Each forearm of a humanoid is closed by two half shells that meet in its middle plane, and this is the left one, through which the arm's 4 mm loom also enters. Counted down from the elbow axis, the elbow's bracket turns above 50 mm, a 34 mm drive hub comes down on the forearm's axis, the frame inside (47 mm from front to rear) has M3 threads 8 mm left of the middle plane, at 102 in its front face and at 140 in its rear face, and a motor reaches 24 mm to the left; at 228 mm is the wrist's centre, round which a ball of 29 mm radius on the hand swings by 45°. The upper arm leaves 35 mm to each side of the middle plane when the elbow bends, which it does by up to 125°, the forearm twists on its own axis by up to 90° each way below the bracket, and the loom, already plugged in, enters from the rear about 66 mm down in a slit grommet for a 9 mm hole and a 2 mm wall; two a year.

A box at the elbow has to become a round cuff at the wrist, with bosses inside, and only two are made a year. That is work for resin printing; the box's wall is 2 mm, which also suits the grommet. It thins through the cone to about 1.4 mm at the cuff, and to 0.9 mm under the groove there, the shell's weakest spot.

The upper part is 72 mm from front to rear and reaches 33 mm to the left, inside the upper arm's 35. That holds only while the forearm is untwisted: as it twists, the box's corners sweep a radius of 45 mm, and with the elbow bent past about 117° they strike the upper arm's cover. A joint limit is therefore asked of the control's programmer: the elbow goes past 115°, where the turning corners still clear the cover by about 1.2 mm, only with the forearm within 1° of untwisted, and the forearm is held so there. The 1° matters: at 125° the box's front passes the upper edge of the cover's opening by 0.9 mm, and 2° of twist would take 0.8 mm of that. Each joint keeps its whole range, but not both at once. It starts 52 mm down, so it turns 2 mm below the bracket, and a 40 mm opening clears the drive's hub by 3 mm all round. Towards the wrist a cone leads to a cuff of 62 mm, which ends at 221 mm. There, 7 mm above the ball's middle, an inside radius of 29.6 mm leaves the hand's ball about 1.5 mm to swing.

The loom's hole is joined to the seam by a slot 4.5 mm wide, so the plugged-in loom is laid in sideways before the halves are closed. Two bosses stand on the frame, one in front and one behind, with the M3 heads sunk in wells.

The model, in FreeCAD:

```python
"""Forearm left cover."""

import FreeCAD as App
import Part
from FreeCAD import Vector

CLEAR = {1.6: 1.8, 2: 2.4, 2.5: 2.9, 3: 3.4, 4: 4.5, 5: 5.5, 6: 6.6}
CAP_HEAD = {1.6: 3, 2: 3.8, 2.5: 4.5, 3: 5.5, 4: 7, 5: 8.5, 6: 10}  # ISO 4762
SWIVEL_OD = 38
ARM_COVER_T = 2
ELBOW_END = -50
RAIL_OUT = 23.5
FOREARM_COVER_SCREWS = [(1, -102), (-1, -140)]
FOREARM_HALF_X, FOREARM_HALF_Y, CUFF_R, CUFF_END = 36, 33, 31, -221
FOREARM_PORT, FOREARM_PORT_D, FOREARM_SLIT = (17, -66), 9, 4.5
X, Y, Z = Vector(1, 0, 0), Vector(0, 1, 0), Vector(0, 0, 1)


def turned(*corners):
    """Revolves a profile (r, z) about Z."""
    points = [Vector(r, 0, z) for r, z in corners]
    return Part.Face(Part.makePolygon(points + points[:1])).revolve(Vector(0, 0, 0), Z, 360)


def wells(spot, way, m, height, floor=4):
    """A screw hole in a cover's boss, which stands on the spot: the head lies in a well above the floor."""
    head = Part.makeCylinder((CAP_HEAD[m] + 1.2) / 2, height - floor, spot + way * floor, way)
    hole = Part.makeCylinder(CLEAR[m] / 2, height, spot, way)
    return [head, hole]


def forearm_body(wall):
    """A rounded box that runs out in a cone and a round cuff."""
    x, y, top = FOREARM_HALF_X - wall, FOREARM_HALF_Y - wall, ELBOW_END - 2 - wall
    body = Part.makeBox(2 * x, 2 * y, top - CUFF_END, Vector(-x, -y, CUFF_END))
    body = body.makeFillet(9 - wall, [e for e in body.Edges if e.BoundBox.ZLength > 1])
    body = body.makeFillet(5 - wall, [e for e in body.Edges if e.CenterOfMass.z > top - 0.01])
    return body.common(turned((0, CUFF_END), (CUFF_R - 0.7 * wall, CUFF_END), (CUFF_R - 0.7 * wall, -203), (48 - wall, -158), (48 - wall, 0), (0, 0)))


cover = forearm_body(0).cut(forearm_body(ARM_COVER_T))
cover = cover.cut(turned((CUFF_R - 0.5, -205), (CUFF_R + 1, -205), (CUFF_R + 1, -206.5), (CUFF_R - 0.5, -206.5)))  # a groove 0.5 deep round the cuff, for looks
cover = cover.cut(Part.makeBox(100, 50, 230, Vector(-50, -50, -230)))
cover = cover.cut(Part.makeCylinder((SWIVEL_OD + 2) / 2, 6, Vector(0, 0, ELBOW_END - 6), Z))

port_y, port_z = FOREARM_PORT
cover = cover.cut(Part.makeCylinder(FOREARM_PORT_D / 2, 4, Vector(-FOREARM_HALF_X, port_y, port_z), X))
cover = cover.cut(Part.makeBox(4, port_y + 2, FOREARM_SLIT, Vector(-FOREARM_HALF_X, -2, port_z - FOREARM_SLIT / 2)))  # the loom is laid in from the seam

for s, z in FOREARM_COVER_SCREWS:
    spot = Vector(s * RAIL_OUT, 8, z)
    cover = cover.fuse(Part.makeCylinder(11 / 2, FOREARM_HALF_X - RAIL_OUT - 1, spot, X * s))
    for tool in wells(spot, X * s, 3, FOREARM_HALF_X - RAIL_OUT):
        cover = cover.cut(tool)

result = cover.removeSplitter()
Part.show(result)
```
